- Lets a finger under the product reset a tripped overheat switch deep inside.
- Datum: top of the housing floor, z 0, on the switch's axis.
- The switch's knob ends at z 12.8 and must be pushed up 1 mm. Otherwise nothing may touch it.
- Two live 120 V tabs hang beside the axis, 6.5 mm off centre, down to z 8.8.
- Guide: a 5.5 mm hole through the floor; below it a 6 mm hole through the base, whose outer face is at z -40. The bench is at z -44.
- The part drops in from above and must not fall out. An E-clip DIN 6799 size 4 can rest on the floor.
- The switch trips at 280 °C.
- 100 a year.

The tip works between live tabs and under a hot switch, so the pin must insulate and stand heat. PEEK does both and turns cleanly from rod.

It is 5 mm in diameter, which leaves 0.25 mm all round in the floor and 3.75 mm to each tab. A groove, 4 mm at the root and 0.8 mm wide, takes the E-clip, and the pin hangs from that.

At rest the tip is at z 11.3, 1.5 mm below the knob, so the pin never holds the switch in. The lower end is at z -42.5: 2.5 mm proud of the base for a finger, yet 1.5 mm above the bench. A push that brings it flush takes up the gap and moves the knob its 1 mm.

Both ends have 0.5 mm chamfers to enter the holes.

The part in build123d (millimetres):

```python
"""Reset pin."""

from build123d import *

BASE_T = 10
RELIEF_H = 4
FLOOR_TOP = 34
LEAD_IN = 0.5
SHIELD_T = 0.76
POST_H = 21
SPACER_H = 5
CUTOUT_H = 11
KNOB_H = 3
KNOB_TRAVEL = 1
RESET_D, RESET_HOLE, RESET_GAP, CLIP_ROOT, CLIP_GROOVE = 5, 5.5, 1.5, 4, 0.8
Z_FLOOR = BASE_T + FLOOR_TOP
Z_SHIELD = Z_FLOOR + POST_H
Z_BLOCK = Z_SHIELD + SHIELD_T + SPACER_H
RESET_TRAVEL = RESET_GAP + KNOB_TRAVEL
RESET_END, RESET_TIP = RELIEF_H - RESET_TRAVEL - Z_FLOOR, Z_BLOCK - CUTOUT_H - KNOB_H - RESET_GAP - Z_FLOOR
CUT = Mode.SUBTRACT


def turned(*outline):
    """The outline of (diameter, z) corners, revolved about z."""
    with BuildPart() as solid:
        with BuildSketch(Plane.XZ):
            Polygon(*[(d / 2, z) for d, z in outline], align=None)
        revolve(axis=Axis.Z)
    return solid.part


def ring(d, bore, z0, z1):
    return turned((bore, z0), (d, z0), (d, z1), (bore, z1))


RESET_OUTLINE = [(RESET_D - 2 * LEAD_IN, RESET_TIP), (RESET_D, RESET_TIP - LEAD_IN), (RESET_D, RESET_END + LEAD_IN), (RESET_D - 2 * LEAD_IN, RESET_END)]

with BuildPart() as pin:
    add(turned((0, RESET_TIP), *RESET_OUTLINE, (0, RESET_END)))
    add(ring(RESET_HOLE, CLIP_ROOT, 0, CLIP_GROOVE), mode=CUT)

result = pin.part
```
